- 200 a year, for the hydraulic damper of a prosthetic knee.
- The piece throttles oil between a gallery and a port, in both directions, and sets how softly the knee straightens. It must never shut the port.
- All depths are from the valve block's back face, on the valve's axis.
- Seal bore: 6 mm, to 3.7 mm deep. Thread: M5 x 0.5, to 11.7 mm. Core bore: 4.5 mm, to 16 mm, then a 118-degree drill point that meets the 2 mm port at 16.75 mm.
- A 4 mm gallery crosses the bore at 14.5 mm.
- A 2 mm plate lies on the face, with a 4.9 mm hole over the valve. It must keep the piece from being screwed out.
- Setting: by hand key from outside, under pressure, 0.5 mm each way from the middle.
- Pressure: up to 210 bar; silicone oil.

This is a small screw with a pointed end, so I turn it from stainless 303, which cuts cleanly and resists rust where the key goes in.

- **Point.** It has a 90-degree cone on a 3 mm stem. At mid-travel the cone stands 0.6 mm short of the port's edge along the axis.
- **Never shut.** The sealing land meets the floor of its bore after 0.5 mm of travel inward, so 0.1 mm stays open at the drawn sizes. General tolerances of ±0.2 mm could use that up and shut the port. So two lengths must each be held to ±0.03 mm: 12.95 mm on the screw, from the land's inner face to the cone's 2 mm circle, and 13.05 mm in the block, from the seal bore's floor to the port's edge. Then at least 0.04 mm stays open.
- **Never out.** A shoulder lies 0.5 mm below the plate, and only the 4.6 mm neck passes the hole.
- **Seal.** A groove 1.5 mm wide takes a 4.2 x 1 O-ring in the 6 mm bore.
- **Thread.** At 210 bar the oil pushes with 28.3 mm² x 21 MPa = 594 N. About 6 mm of M5 x 0.5 carries that at some 13 MPa. The fine pitch gives one full turn each way.
- **Drive.** A 2.5 mm hexagon socket, 2.5 mm deep.

The model, in CadQuery:

```python
"""Extension needle."""

import math
import cadquery as cq


def tan(angle):
    return math.tan(math.radians(angle))


def turned(points, z=0):
    """A turned piece from its half section: points are (radius, height above z)."""
    return cq.Workplane("XZ", origin=(0, 0, z)).polyline(points).close().revolve(360, (0, 0, 0), (0, 1, 0))


def groove(outer, root, z, width):
    return [(outer, z - width / 2), (root, z - width / 2), (root, z + width / 2), (outer, z + width / 2)]


def drilled(d, depth):
    """The section of a blind hole down from z = 0, with its drill point."""
    return [(0, 0), (d / 2, 0), (d / 2, -depth), (0, -depth - d / 2 / tan(59))]


PORT_D = 2
SEAL_DEPTH = 3.7
NEEDLE_SEAL_D, NEEDLE_THREAD, NEEDLE_PITCH, NEEDLE_THREAD_DEPTH, NEEDLE_DEPTH = 6, 5, 0.5, 11.7, 16
SEAT_DEPTH = NEEDLE_DEPTH + (NEEDLE_THREAD - NEEDLE_PITCH - PORT_D) / 2 / tan(59)
ADJUSTER_PROUD, ADJUSTER_NECK_D, KEY_AF, KEY_DEPTH = 1.5, 4.6, 2.5, 2.5
ADJUSTER_TRAVEL = 0.5  # each way: in to the seal seat's floor, out to the keeper


def adjuster_head(thread, pitch, seal_d, thread_from):
    """From the thread's start: thread, relief, and the land with its O-ring groove."""
    root, land = thread / 2 - 0.7 * pitch, seal_d / 2 - 0.025
    return [
        (root, -thread_from),
        (thread / 2, 0.7 * pitch - thread_from),
        (thread / 2, -SEAL_DEPTH - 0.8),
        (root, -SEAL_DEPTH - 0.8),
        (root, ADJUSTER_TRAVEL - SEAL_DEPTH),
        (land, ADJUSTER_TRAVEL - SEAL_DEPTH),
        *groove(land, seal_d / 2 - 0.8, ADJUSTER_SEAL_Z, 1.5),
    ]


def necked(head):
    """With the shoulder that the keeper stops, and the neck that passes it."""
    r = ADJUSTER_NECK_D / 2
    return [*head, (head[-1][0], -ADJUSTER_TRAVEL), (r, -ADJUSTER_TRAVEL), (r, ADJUSTER_PROUD - 0.3), (r - 0.3, ADJUSTER_PROUD)]


ADJUSTER_SEAL_Z = -1.9
NEEDLE_HEAD = necked(adjuster_head(NEEDLE_THREAD, NEEDLE_PITCH, NEEDLE_SEAL_D, NEEDLE_THREAD_DEPTH - 0.6))
EXTENSION_LIFT, EXTENSION_TIP_R, EXTENSION_STEM_R = 0.6, 0.3, 1.5  # a 90-degree point that passes oil both ways, and stops short of its seat
EXTENSION_APEX = EXTENSION_LIFT - SEAT_DEPTH - PORT_D / 2
EXTENSION_OUTSIDE = [
    (EXTENSION_TIP_R, EXTENSION_APEX + EXTENSION_TIP_R),
    (EXTENSION_STEM_R, EXTENSION_APEX + EXTENSION_STEM_R),
    (EXTENSION_STEM_R, NEEDLE_HEAD[0][1]),
    *NEEDLE_HEAD,
]
outside = EXTENSION_OUTSIDE

screw = turned([(0, outside[0][1]), *outside, (0, outside[-1][1])])
key = (
    cq.Workplane("XY", origin=(0, 0, ADJUSTER_PROUD))
    .polygon(6, KEY_AF / math.cos(math.radians(30)))
    .extrude(-KEY_DEPTH)
)
screw = screw.cut(key).cut(turned(drilled(KEY_AF + 0.05, KEY_DEPTH + 0.5), ADJUSTER_PROUD))

result = screw
```
